- This arm joins a plate washer's needle head to its lift. The head must lift off upward by hand.
- Datum: centre of the lift carriage's left-looking face, moving with it; mm.
- Carriage: M3 threads on a 20 square.
- Lead nut: axis 25 left, 2 behind; flange top 19 up, with a 10.2 hub above it. A 3 m6 pin, 33 left and 2 behind, must hang from the arm to stop the nut turning.
- Head: 24 wide, front end 238 ahead, where two screws stand out 2.8. Its right side has 4 mm studs 140 and 220 ahead, 12 up.
- The 63 mm needle row needs levelling: tips work 0.3 above well floors.
- Light barrier: 5 mm slot, 2 left, 33 behind, 23 to 31 up with the lift raised.
- Finger underneath: at most 20 N; sideways knock on the head: 30 N.
- Daily buffer and 70% ethanol.
- Yearly need: 1,500.

The sideways knock sets the thickness. At the head's front end it acts 228 mm ahead of the front carriage screws, where 22.2 mm of height is left beside the holes: 30 x 228 / (22.2 x 4² / 6) = 116 MPa. A 3 mm sheet would see 205 MPa, close to the yield of 304.

- **Material:** 304 stands buffer and ethanol without a coating. Laser cutting and bending make arm, shelf and guard from one blank. The two upper carriage holes, though, lie only 3.3 mm from the shelf's bend, where 4 mm sheet needs about 8 mm: cut in the blank, they would be pulled oval. The carriage and the nut fix both heights, so these two are left out of the blank and drilled 3.4 mm after bending, from the right, where the shelf is out of the drill's way. A jig pegged in the two lower holes places them. This adds one drilling step to each arm. The model shows the finished arm, with all four holes.
- **Shelf:** it only rests on the nut, so the motor cannot press the head down; only the moving weight does. Its 11 mm hole clears the hub, and a reamed 2.98 mm seat grips the pin.
- **Stud slots:** open at the top and flared from 4.3 to about 9 mm, they guide the head in.
- **Levelling:** the front slot is 2 mm deeper, over an M2.5 set screw. One turn tilts the needle row by 0.45 x 63 / 80 = 0.35 mm.
- **Guard:** the bent front end covers the head's two screws with 2.2 mm to spare.
- **Flag:** an upright tab at the rear cuts the light barrier.

The model, in FreeCAD:

```python
"""Rack. The origin is the whole machine's: the brief's datum lies at (-11.5, 266, 62), with x to the right, y to the rear and z up."""

import FreeCAD as App
import Part
from FreeCAD import Vector
import math

NEST = (79, 86, 43)
PIN_D = 3
PIN_SEAT = PIN_D - 0.02  # reamed H7, a press fit for the m6 pins
CARRIAGE_HOLES = 20
HEAD, HEAD_W, HEAD_H, HEAD_Y = (-27.5, NEST[1], 59), 24, 24, (-58, 77)
STUDS = (-40, 40)
STUD_Z = 15
STUD_D = 4
LEVEL_M = 2.5
LEVEL_RANGE = 2
LIFT_Y = 266
LIFT_Z = 62
RACK_X = HEAD[0] + HEAD_W / 2
RACK_T = 4
TOWER_Y = (246, 310)
SPINDLE, NUT_Z, SHELF_W, LIFT_FLAG_Y = (-36.5, 268), 81, 24, 299
NUT_PIN = (SPINDLE[0] - 8, SPINDLE[1])
UP = (0, 0, 1)
RIGHT = (1, 0, 0)


def row(count, pitch, middle=0):
    return [middle + (k - (count - 1) / 2) * pitch for k in range(count)]


def bore(point, way, d, depth):
    return Part.makeCylinder(d / 2, depth, Vector(*point), Vector(*way))


def strip(points, t, r):
    """The section of sheet t thick, bent square to inner radius r along a middle line."""
    start, corner, end = [Vector(*p) for p in points]
    u, v = (start - corner).normalize(), (end - corner).normalize()
    centre = corner + (u + v) * (r + t / 2)
    diagonal = (u + v) * math.sqrt(0.5)
    outer = [centre - way * (r + t) for way in (v, diagonal, u)]
    inner = [centre - way * r for way in (u, diagonal, v)]
    edges = [
        Part.LineSegment(start - v * (t / 2), outer[0]),
        Part.Arc(*outer),
        Part.LineSegment(outer[2], end - u * (t / 2)),
        Part.LineSegment(end - u * (t / 2), end + u * (t / 2)),
        Part.LineSegment(end + u * (t / 2), inner[0]),
        Part.Arc(*inner),
        Part.LineSegment(inner[2], start + v * (t / 2)),
        Part.LineSegment(start + v * (t / 2), start - v * (t / 2)),
    ]
    return Part.Face(Part.Wire([e.toShape() for e in edges]))


def through_sheet(holes, t):
    return [bore(point, way, d, t) for point, way, d in holes]


RACK_SCREWS = [(y, z) for y in row(2, CARRIAGE_HOLES, LIFT_Y) for z in row(2, CARRIAGE_HOLES, LIFT_Z)]
LEVEL_HOLE, LEVEL_TIP = (RACK_X + RACK_T / 2, HEAD[1] + STUDS[0], HEAD[2]), STUD_Z - STUD_D / 2


def rack_seats():
    return [((*NUT_PIN, NUT_Z), UP, PIN_SEAT)]


def rack_holes():
    return [((RACK_X, *p), RIGHT, 3.4) for p in RACK_SCREWS]  # the upper two are drilled after bending, not cut in the blank


def stud_seat(y, z, drop):
    r = STUD_D / 2 + 0.15
    right = [Vector(RACK_X, y + r + w, z + h) for w, h in ((3, 9), (0, 3), (0, -drop))]
    left = [Vector(RACK_X, y - r - w, z + h) for w, h in ((0, -drop), (0, 3), (3, 9))]
    bottom = Part.Arc(right[-1], Vector(RACK_X, y, z - drop - r), left[0]).toShape()
    sides = Part.makePolygon(left + right).Edges
    return Part.Face(Part.Wire(sides + [bottom])).extrude(Vector(RACK_T, 0, 0))


t, low, high, nose = RACK_T, HEAD[2], HEAD[2] + HEAD_H - 1, HEAD[1] + HEAD_Y[0]
x, shoulder, (a, b), (c, d) = RACK_X + t / 2, NUT_Z - t - 2, row(2, SHELF_W, SPINDLE[1]), row(2, 10, LIFT_FLAG_Y)

outline = [(nose, low), (TOWER_Y[0] - 8, low), (TOWER_Y[0] + 2, LIFT_Z - 16), (b, LIFT_Z - 16), (d, low), (d, 90), (c, 90), (c, shoulder),
           (a - 6, shoulder), (a - 12, high), (nose, high), (nose, low)]
plate = Part.Face(Part.makePolygon([Vector(RACK_X, *p) for p in outline])).extrude(Vector(t, 0, 0))
for y, drop in zip(STUDS, (LEVEL_RANGE, 0)):  # seats for the head's studs, with a lead-in
    plate = plate.cut(stud_seat(HEAD[1] + y, HEAD[2] + STUD_Z + 0.15, drop))

# guard across the head's end
guard = strip([(x, nose, low), (x, nose - 7, low), (HEAD[0] - HEAD_W / 2, nose - 7, low)], t, t)
guard = guard.extrude(Vector(0, 0, high - low))

# shelf on the nut
shelf = strip([(x, a, shoulder), (x, a, NUT_Z + t / 2), (SPINDLE[0] - 14, a, NUT_Z + t / 2)], t, t)
shelf = shelf.extrude(Vector(0, b - a, 0))

rack = plate.multiFuse([guard, shelf]).removeSplitter()
for hole in [bore((*SPINDLE, NUT_Z), UP, 11, t), bore(LEVEL_HOLE, UP, LEVEL_M, LEVEL_TIP), *through_sheet(rack_seats() + rack_holes(), t)]:
    rack = rack.cut(hole)

result = rack.removeSplitter()
Part.show(result)
```
